Couples a drive tube to the first turning shell of a robot's wrist. Datum: end face of the shell's neck; plus points into the shell.
- Tube: 45 mm involute spline, 88 teeth of module 0.5, from −41 to −23 mm. It is plugged in whenever the wrist is fitted.
- Shell: neck 80 mm outside, with a 62 mm bore 29 mm deep. At its bottom, from +17 to +29 mm, lies a 40 × 62 × 12 ball bearing whose outer ring must be held.
- The neck carries a roller bearing. Its inner ring, 80 mm bore and 100 mm over its face, is shimmed to stand just proud of the datum and must be clamped too.
- A gear's 40 mm shaft runs through, from −20 mm inward. Its circlip, 53 mm over the lugs, lies just before the bearing. Its rear bearing, 40 × 52 × 7, belongs at −12 to −5 mm.
- Surrounding cavity: 104 mm diameter, ending at −47 mm.
- Peak torque 120 N m. 300 a year.

One turned piece can do three jobs: drive the shell, clamp the roller bearing and carry the rear bearing. Its diameters then share one axis. The ball bearing's outer ring needs retaining compound.

A 92 mm flange, 9 mm thick, covers the neck's end and reaches 6 mm past it onto the roller bearing's inner ring, which stands proud and so is clamped. A 16.8 mm spigot centres in the 62 mm bore. Its 56 mm bore clears the circlip.

The spigot ends 0.2 mm short of the ball bearing's outer ring. One that ended exactly on the ring would not surely hold it: such a ring may be 0.12 mm narrower than its nominal 12 mm, and is then loose by as much. A spigot slightly too long would keep the flange off the roller bearing. So the outer ring is bonded into the bore, against its bottom, with retaining compound.

Behind the flange the body is 59 mm across, with a 52 mm seat for the rear bearing. The spline socket is broached, which needs an open way through; the bores beyond it are all larger. At peak torque its flanks carry 120,000 / 22 / (88 × 18 × 0.75) = 4.6 MPa, so C45 is enough without hardening.

Eight M5 screws on a 71 mm circle hold it to the neck. Each takes 120 / 0.0355 / 8 = 420 N of the drive force, well within what their clamping friction holds.

The model, in CadQuery:

```python
"""Roll hub. The brief's datum, the end face of the neck, lies at z = 655; +z points into the shell."""

import math
import cadquery as cq


def polar(radius, angle):
    return radius * math.cos(math.radians(angle)), radius * math.sin(math.radians(angle))


def involute(angle):
    return math.tan(angle) - angle


# An involute spline, centred on its flanks
module = 0.5
count = 88


def diameter(modules):
    """So many modules above the pitch circle."""
    return module * (count + 2 * modules)


SPLINE_PRESSURE = math.radians(25)
CLOSE = 0.02
WIDE_SLIP = 0.08
edge = 0.5  # chamfer

bore = diameter(-0.5) / 2
seat = (52 + CLOSE) / 2
spigot = (62 - WIDE_SLIP) / 2


def spline_outline(plane):
    """The teeth of the broach for the hub; one stands on +x."""
    pitch = module * count / 2
    base = pitch * math.cos(SPLINE_PRESSURE)
    thickness = math.pi * module / 2
    root, tip = diameter(-0.6) / 2, diameter(1.15) / 2
    middle = 0.6 * root + 0.4 * tip

    def half(radius):
        return math.degrees(thickness / 2 / pitch + involute(SPLINE_PRESSURE) - involute(math.acos(base / radius)))

    teeth = plane.moveTo(*polar(root, -half(root)))
    for k in range(count):
        at = 360 * k / count
        if k:
            teeth = teeth.lineTo(*polar(root, at - half(root)))
        teeth = (
            teeth.threePointArc(polar(middle, at - half(middle)), polar(tip, at - half(tip)))
            .lineTo(*polar(tip, at + half(tip)))
            .threePointArc(polar(middle, at + half(middle)), polar(root, at + half(root)))
        )
    return teeth.close()


# it carries the gear shaft's rear bearing, and its spigot ends 0.2 short of the front one, which is bonded into the neck
hub = (
    cq.Workplane("XZ")
    .polyline([
        # outside, upwards
        (29.5 - edge, 614), (29.5, 614 + edge),
        (29.5, 646),
        (46 - edge, 646), (46, 646 + edge),
        (46, 655 - edge), (46 - edge, 655),
        (spigot, 655),
        (spigot, 671.8 - edge), (spigot - edge, 671.8),
        # inside, downwards
        (28 + edge, 671.8), (28, 671.8 - edge),
        (28, 650),
        (seat + edge, 650), (seat, 650 - edge),
        (seat, 643),
        (24 + edge, 643), (24, 643 - edge),
        (24, 633),
        (bore + edge, 633), (bore, 633 - edge),
        (bore, 614 + edge), (bore + edge, 614),
    ])
    .close()
    .revolve(360, (0, 0, 0), (0, 1, 0))
)

# Clearance holes for the M5 screws
screw_holes = (
    cq.Workplane("XY", origin=(0, 0, 646))
    .polarArray(71 / 2, 22.5, 360, 8)
    .circle(5.5 / 2)
    .extrude(9)
)

# The bore that is broached for the shaft's spline
broach = spline_outline(cq.Workplane("XY", origin=(0, 0, 614))).extrude(633 - 614)

result = hub.cut(screw_holes).cut(broach)
```
